This plate ties the four arms of a small quadcopter together from above and carries its autopilot. 5,000 a year.

Datum: the craft's centre. The arms point out at 45°, 135°, 225° and 315°.
- Each arm has M2.5 threads 35 mm out and 8 mm to either side, and 55 mm out and 11 mm to either side.
- Each arm has a raised key 1.2 mm high and 8.6 mm wide, with a round outer end that reaches 55.8 mm out.
- Leads rise through an eye in each arm, 14 x 12 mm, centred 42.5 mm out. Others rise about 26 mm to the left and right of the centre.
- Two adhesive pads, 30 x 14 mm, sit 20 mm ahead of and behind the centre.
- At full thrust each arm pushes inward with 38 N in the plate's plane.
- M2.5 x 6 screws must still fill a 4 mm thread below the plate.

The load is small and in plane, so a flat sheet will do. I choose 1.6 mm FR4, drilled and routed by the board shop. It is stiff, doesn't conduct, and leaves 4.4 mm of a 6 mm screw for the thread.

Sixteen 2.7 mm holes take the screws. At an arm's outer pair of holes about 25 mm of width remains, so 38 N gives about 1 MPa. A 19 x 9 mm slot over each arm does two jobs: its outer end locates the key with 0.2 mm of play, and the rest passes the leads from the arm's eye.

Slots 28 x 10 mm pass the leads beside the centre. They repeat on all four sides, so the plate fits any way round. The price is that two of them lie under the adhesive pads and leave less than half of each pad to bond, which is enough for a light autopilot. The edges curve in between the arms to 48 mm from the centre, where nothing is fixed.

The part in build123d (millimetres):

```python
"""Top plate."""

import functools
import math
from build123d import *

ARMS = {1: 225, 2: 45, 3: 315, 4: 135}  # motor number: direction of its arm; 1 and 2 turn anticlockwise
PLATE = 1.6
POST_SCREW = (55, 11)  # along and across the arm
TONGUE_SCREW = (35, 8)
FRAME_HOLE = 2.7
ROOT_X, ROOT_HALF = 61, 15.2
TOP_WAIST = 48
TOP_BORE = 27
TOP_SLOTS = [(23.5, 28, 10), (38.8, 28, 5.5)]  # distance from the centre, length, width
TOP_ARM_SLOT = (46.5, 19, 9)
TOP_EYES, TOP_EYE_D = (22.5, 32.3), 3


def turned(x, y, angle):
    c, s = math.cos(math.radians(angle)), math.sin(math.radians(angle))
    return x * c - y * s, x * s + y * c


def both_sides(*points):
    return [(x, s * y) for x, y in points for s in (1, -1)]


def round_the_frame(*points):
    return [turned(x, y, a) for a in ARMS.values() for x, y in both_sides(*points)]


@functools.cache
def make_top_plate():
    corner = turned(ROOT_X, ROOT_HALF, -45)
    with BuildPart() as plate:
        with BuildSketch() as plan:
            with BuildLine():
                for a in range(0, 360, 90):
                    ThreePointArc(turned(*corner, a), turned(TOP_WAIST, 0, a), turned(corner[0], -corner[1], a))
                    Line(turned(corner[0], -corner[1], a), turned(*corner, a + 90))
            make_face()
            fillet(plan.vertices(), 2)
            Circle(TOP_BORE / 2, mode=Mode.SUBTRACT)
            for r, length, width in TOP_SLOTS:
                with PolarLocations(r, 4):
                    SlotOverall(length, width, rotation=90, mode=Mode.SUBTRACT)
            with PolarLocations(TOP_ARM_SLOT[0], 4, 45):
                SlotOverall(*TOP_ARM_SLOT[1:], mode=Mode.SUBTRACT)
            for r, start in zip(TOP_EYES, (45, 0)):
                with PolarLocations(r, 4, start):
                    Circle(TOP_EYE_D / 2, mode=Mode.SUBTRACT)
            with Locations(*round_the_frame(POST_SCREW, TONGUE_SCREW)):
                Circle(FRAME_HOLE / 2, mode=Mode.SUBTRACT)
        extrude(amount=PLATE)
    return plate.part


result = make_top_plate()
```
